In our diffusion pump an oil-vapour jet blows gas from the shell into a side arm. Its thrust is 0.25 N, and it has to hold back 0.3 mbar. The arm is 234 wide inside, too wide for the jet to fill. Two upright guides are to narrow it; design the right-hand one, seen looking outward. 

Distances are from the pump's axis, heights from the ground, widths from the arm's centreline.

- Shell: steel like the arm, 650 outside, with a window reaching 53 to each side.
- Floor: at 145 where it leaves the shell at 325, rising outward at 3°.
- Roof: underside at 207, with a round opening of 157 centred at 572. The guide must stay clear of it.

Inside are vacuum and hot silicone oil. Oil that settles behind the guide has to run back to the shell. It is washed in place with solvent. Sixty a year.

What the jet can hold is its thrust over the passage's area. Across the arm's full 234 × 56 mm, 0.25 N holds only 0.19 mbar, short of the 0.3 asked. I set the guide's face 30 from the centreline. The pair then leaves a throat 60 wide and about 56 high where it begins, worth 0.74 mbar before losses.

The guide is one strip of 3 mm S235, which welds to shell and arm. It is laser cut, bent once and left bare, since paint would give off gas. From the shell it closes in at 12° over 120 mm, then runs straight for 60 mm. It ends at 498, still under the roof, 1.5 mm short of the opening there.

At the shell its face stands 55 out, 2 mm beyond the window's edge, so it has wall to be welded to.

The lower edge follows the floor, and a notch of 4 mm radius in its lowest corner lets trapped oil out. About 0.3 ml stays where shell and arm wall meet, since the floor there lies 1 mm below the window; no notch in the guide can drain that. There the guide as drawn misses the need, and the shell must change: it needs a 4 mm hole in that corner, close to the arm wall, with its lower edge level with the floor at 143.9. The hole is no larger than the notch, so it lets no more gas back.

The model, in build123d:

```python
"""Front cheek: the right-hand guide, seen looking outward.

The origin is at the bend, midway through the strip and level with the roof's underside:
438 from the pump's axis, 31.5 right of the arm's centreline, 207 above the ground. x points outward, z up.
"""

from math import cos, radians, sin, sqrt
from build123d import *

SHELL_R = 325
PLATE = 8  # arm roof
ARM_TOP = 215
ARM_SLOPE = 3
ARM_FLOOR = 145
ROOF_Z = ARM_TOP - PLATE
THROAT_W, THROAT_L, FUNNEL_L, FUNNEL_ANGLE, CHEEK_T, CHEEK_NOTCH = 60, 60, 120, 12, 3, 8  # the guides and the passage between them; the notch by its diameter
FUNNEL_X, MOUTH_Y = FUNNEL_L * cos(radians(FUNNEL_ANGLE)), THROAT_W / 2 + FUNNEL_L * sin(radians(FUNNEL_ANGLE))
KNEE_X = sqrt(SHELL_R**2 - MOUTH_Y**2) + FUNNEL_X + CHEEK_T / 2 * sin(radians(FUNNEL_ANGLE))
LOW = (Align.CENTER, Align.CENTER, Align.MIN)
CUT = Mode.SUBTRACT


def radial(angle, r, z, side=0):
    """A place whose z points outward and whose x points down."""
    return Rot(Z=angle) * Pos(r, side, z) * Rot(Y=90)


ARM_SEAT = Pos(SHELL_R, 0, ARM_FLOOR) * Rot(Y=-ARM_SLOPE) * Pos(X=-SHELL_R)  # the arm's floor drains to the shell


def rod(d, z0, z1, mode=Mode.ADD):
    with Locations((0, 0, z0)):
        Cylinder(d / 2, z1 - z0, align=LOW, mode=mode)


side = -1

mouth, floor = Rot(Z=-side * FUNNEL_ANGLE) * Pos(X=-FUNNEL_L), Plane(Pos(-KNEE_X, 0, -ROOF_Z) * ARM_SEAT)
with BuildPart() as p:
    with BuildSketch():
        with BuildLine():
            FilletPolyline(mouth.position, (0, 0), (THROAT_L, 0), radius=1.5 * CHEEK_T)
        trace(line_width=CHEEK_T)
    extrude(amount=ROOF_Z, dir=(0, 0, -1))
    split(bisect_by=floor)
    with Locations(mouth * radial(90, 0, ARM_FLOOR - ROOF_Z)):
        rod(CHEEK_NOTCH, -CHEEK_T, CHEEK_T, CUT)

result = p.part
```
